A gripper's brass connector has two identical air ports, and one of them has to be closed. Distances run inward from the port's flat face, on the port's axis.

- Port: M5 x 0.8, tapped right through, with a gland 5.5 mm in diameter and 1.3 mm deep at the face, opening to 5.85 mm at its edge.
- Seal: a stock O-ring, 3.7 mm bore and 1 mm cord, working in that gland.
- A 4 mm air bore meets the port at right angles, centred 6 mm in. The inlet fitting's end stands 7.5 mm in, with a 2.5 mm bore whose flow must not be throttled.
- Outside the face, a rubber body lies 4.2 mm below the axis and the face of the robot's mount 4 mm above it; neither may be touched at any angle of tightening. Both are fitted after the plug and come off before it, which gives the spanner room. Up to 5 mm of projection is free.
- Air from -80 to 160 kPa; tightened to 0.8 N m with a spanner, and removable.
- Yearly need: 3,000.

The ring has to seal without depending on the fitter's torque, so it sits on a 3.9 mm relief under the head. In the 5.5 mm gland that leaves 0.8 mm for a 1 mm cord, a squeeze of 20%. The tightening load goes through a flat seat, 6.8 mm in diameter and 0.3 mm high, metal on metal.

At 0.8 N m the thread pulls with roughly 0.8 / (0.2 x 0.005) = 800 N. Over the relief's 11.9 mm² that is 67 MPa, which brass carries.

The shank is 5.4 mm long and stops 2.1 mm short of the inlet fitting. Nearly 8 mm² of the air bore stays open, against 4.9 mm² in the fitting.

The hexagon is 7 mm across flats and 2.8 mm high. Its corners reach 3.97 mm from the axis and clear the rubber at any angle; those of an 8 mm hexagon would reach 4.5 mm and dig in. The mount they clear by only 0.03 mm, which a port slightly out of place would use up. Before the plug is made, its corners must be turned down to 7.8 mm in diameter, which leaves 0.1 mm.

It is turned, threaded and parted from hexagon bar in one chucking, then nickel plated.

The model, in CadQuery:

```python
"""Plug."""

import math
import cadquery as cq

THREAD_D = 5
THREAD_CHAMFER = 0.5
RELIEF_D = 3.9
RELIEF_L = 1.2
HEX_EDGE_BREAK = 0.15  # the blunt corners of drawn hexagon bar
PLUG_AF = 7
PLUG_HEAD_H = 2.8
PLUG_CHAMFER = 0.35
PLUG_SEAT_D = 6.8
PLUG_SEAT_H = 0.3
PLUG_L = 5.4  # leaves the air bore open


def tan(degrees):
    return math.tan(math.radians(degrees))


def hexagon(across_flats, z0, z1, chamfer_0, chamfer_1):
    """A length of hexagon bar with flats toward x, its corners turned off at 30 degrees to each end face."""
    corner = across_flats / 2 / math.cos(math.radians(30))
    turned = (
        cq.Workplane("XZ")
        .polyline([
            (0, z0),
            (corner - chamfer_0 / tan(30), z0),
            (corner, z0 + chamfer_0),
            (corner, z1 - chamfer_1),
            (corner - chamfer_1 / tan(30), z1),
            (0, z1),
        ])
        .close()
        .revolve(360, (0, 0, 0), (0, 1, 0))
    )
    return (
        cq.Workplane("XY", origin=(0, 0, z0))
        .polygon(6, 2 * corner)
        .extrude(z1 - z0)
        .edges("|Z")
        .chamfer(HEX_EDGE_BREAK)
        .rotate((0, 0, 0), (0, 0, 1), 30)
        .intersect(turned)
    )


def threaded_end(length):
    """An M5 end from z = 0 downward, with its relief and lead-in."""
    r = THREAD_D / 2
    return (
        cq.Workplane("XZ")
        .polyline([
            (0, 0),
            (0, -length),
            (r - THREAD_CHAMFER, -length),
            (r, THREAD_CHAMFER - length),
            (r, -RELIEF_L - (r - RELIEF_D / 2) * tan(30)),
            (RELIEF_D / 2, -RELIEF_L),
            (RELIEF_D / 2, 0),
        ])
        .close()
        .revolve(360, (0, 0, 0), (0, 1, 0))
    )


plug = (
    cq.Workplane("XY")
    .circle(PLUG_SEAT_D / 2)
    .extrude(PLUG_SEAT_H)
    .union(hexagon(PLUG_AF, PLUG_SEAT_H, PLUG_SEAT_H + PLUG_HEAD_H, PLUG_CHAMFER, PLUG_CHAMFER))
    .union(threaded_end(PLUG_L))
)

result = plug
```
